Carries five circuit boards inside a drone's hull. Origin at the hull centre, heights from the tops of four M3 standoffs at (±27, ±31), mm.
- Flight controller, 38 square, at (0, 0): 4 mm holes on a 30.5 square, in rubber grommets that reach 1.5 below it.
- Computer, 30 x 65, at (46, 0): holes ±11.5, ±29 from its centre.
- Modem, 24 square, at (-38, 0): holes (-9, -9), (9, 9).
- Satellite receiver, 46 x 28, at (0, 42): holes ±20, ±11.
- Control receiver, 20 x 22, at (-14, -45): holes (7, -8), (-7, 8).
- Computer and modem undersides at 16.3, so that soft pads on their chips meet the roof. Allow 10 N down on each.
- Leads rise from plugs below at (-31, 20.5) and (26, 13).
- Hull walls at ±67.5, roof at 24.9.
- 150 a year.

Five boards at two heights need 16 posts of different lengths on one thin plate. Sintered PA12 gives them all in one piece without a mould, and self-tapping 2.2 mm screws hold in its 1.7 mm holes.

The plate is 1.6 mm thick. The posts for the computer and the modem rise to 16.3 mm, those for the two receivers to 7 mm. The flight controller's end at 5.5 mm, so its grommets hold the board at 7 mm too.

The computer hangs out beyond the standoffs on two arms, 8.2 mm wide. Half of its 10 N on a 19 mm lever would bend a bare arm by more than 2 mm, and the pad would lose its squeeze. A rib 1.5 x 6.4 mm along each arm makes it over forty times stiffer.

Windows let the leads up from the plugs below and lighten the plate under the boards.

The part in CadQuery (millimetres):

```python
"""Avionics tray."""

import cadquery as cq

CLEAR = {2: 2.4, 2.5: 2.9, 3: 3.4, 4: 4.5}  # clearance holes, by thread
TAPPING_PILOT = 1.7
HULL_Z = 150
HULL_H = 50
DECK_T = 1.5
BOARD_T = 1.6
STANDOFF_AT = (27, 31)
CLINCH_L = 10
STANDOFF_L = 12
SENSE_PLUG = (-31, 20.5)
SIGNAL_PLUG = (26, 13)
TRAY_T, TRAY_BOSS_D, TRAY_BOSS_H, TRAY_X, TRAY_Y, TRAY_RIB = 1.6, 5.4, 5.4, (-50, 32), 35, (26.3, 1.5, 6.4)
FC_PITCH = 30.5
SOFT_MOUNT_D = 6
SOFT_MOUNT_LIP = 1.5
COMPUTER = ((46, 0), (30, 65), [(x, y) for x in (-11.5, 11.5) for y in (-29, 29)])
MODEM = ((-38, 0), (24, 24), [(-9, -9), (9, 9)])
RTK = ((0, 42), (46, 28), [(x, y) for x in (-20, 20) for y in (-11, 11)])
RECEIVER = ((-14, -45), (20, 22), [(7, -8), (-7, 8)])
HOT_CHIP = (14, 14, 2)
CHIP_GAP = 5
DECK_TOP = HULL_Z + HULL_H


def four(x, y):
    return [(x, y), (-x, y), (-x, -y), (x, -y)]


def rounded_plate(centre, length, width, radius):
    return cq.Workplane("XY").center(*centre).rect(length, width).extrude(TRAY_T).edges("|Z").fillet(radius)


STANDOFFS = four(*STANDOFF_AT)
FC_SCREWS = four(FC_PITCH / 2, FC_PITCH / 2)
HIGH_SCREWS, LOW_SCREWS = ([(c[0] + x, c[1] + y) for c, _, screws in pair for x, y in screws] for pair in ((COMPUTER, MODEM), (RTK, RECEIVER)))

POWER_Z = HULL_Z + CLINCH_L
TRAY_Z = POWER_Z + BOARD_T + STANDOFF_L
MODULE_Z, HIGH_Z = TRAY_Z + TRAY_T + TRAY_BOSS_H, DECK_TOP - DECK_T - CHIP_GAP - HOT_CHIP[2] - BOARD_T


def make_avionics_tray():
    """Two ribs carry the thrust of the thermal pads to the standoffs."""
    rib_y, rib_t, rib_h = TRAY_RIB
    reach = max(x for x, _ in HIGH_SCREWS) + TRAY_BOSS_D / 2 + 0.3

    tray = rounded_plate((sum(TRAY_X) / 2, 0), TRAY_X[1] - TRAY_X[0], 2 * TRAY_Y, 4)
    for side in (-1, 1):
        centre = (reach / 2, side * (rib_y - rib_t + TRAY_Y - 2) / 2)
        tray = tray.union(rounded_plate(centre, reach, TRAY_Y - 2 - rib_y + rib_t, 2))
    for centre, (length, width), _ in (RTK, RECEIVER):
        tray = tray.union(rounded_plate(centre, length + 1, width + 1, 3))

    windows = (
        ((0, 0), (22, 44)),
        (RTK[0], (32, 18)),
        ((MODEM[0][0] + 4, -9), (16, 26)),
        (SIGNAL_PLUG, (8, 19)),
        ((SENSE_PLUG[0] - 3, SENSE_PLUG[1] - 1), (20, 10)),
    )
    for centre, size in windows:
        tray = tray.cut(rounded_plate(centre, *size, 2))
    tray = tray.cut(cq.Workplane("XY").pushPoints(STANDOFFS).circle(CLEAR[3] / 2).extrude(TRAY_T))

    rib_x = (TRAY_X[0], reach - 1)
    for side in (-1, 1):
        rib = cq.Workplane("XY", origin=(sum(rib_x) / 2, side * rib_y, TRAY_T)).box(
            rib_x[1] - rib_x[0], rib_t, rib_h, centered=(True, True, False)
        )
        tray = tray.union(rib)

    for screws, d, top in ((LOW_SCREWS, TRAY_BOSS_D, MODULE_Z), (HIGH_SCREWS, TRAY_BOSS_D, HIGH_Z), (FC_SCREWS, SOFT_MOUNT_D, MODULE_Z - SOFT_MOUNT_LIP)):
        at_screws = cq.Workplane("XY").pushPoints(screws)
        tray = tray.union(at_screws.circle(d / 2).extrude(top - TRAY_Z))
        pilots = cq.Workplane("XY").pushPoints(screws).circle(TAPPING_PILOT / 2).extrude(top - TRAY_Z)
        tray = tray.cut(pilots)
    return tray


result = make_avionics_tray()
```
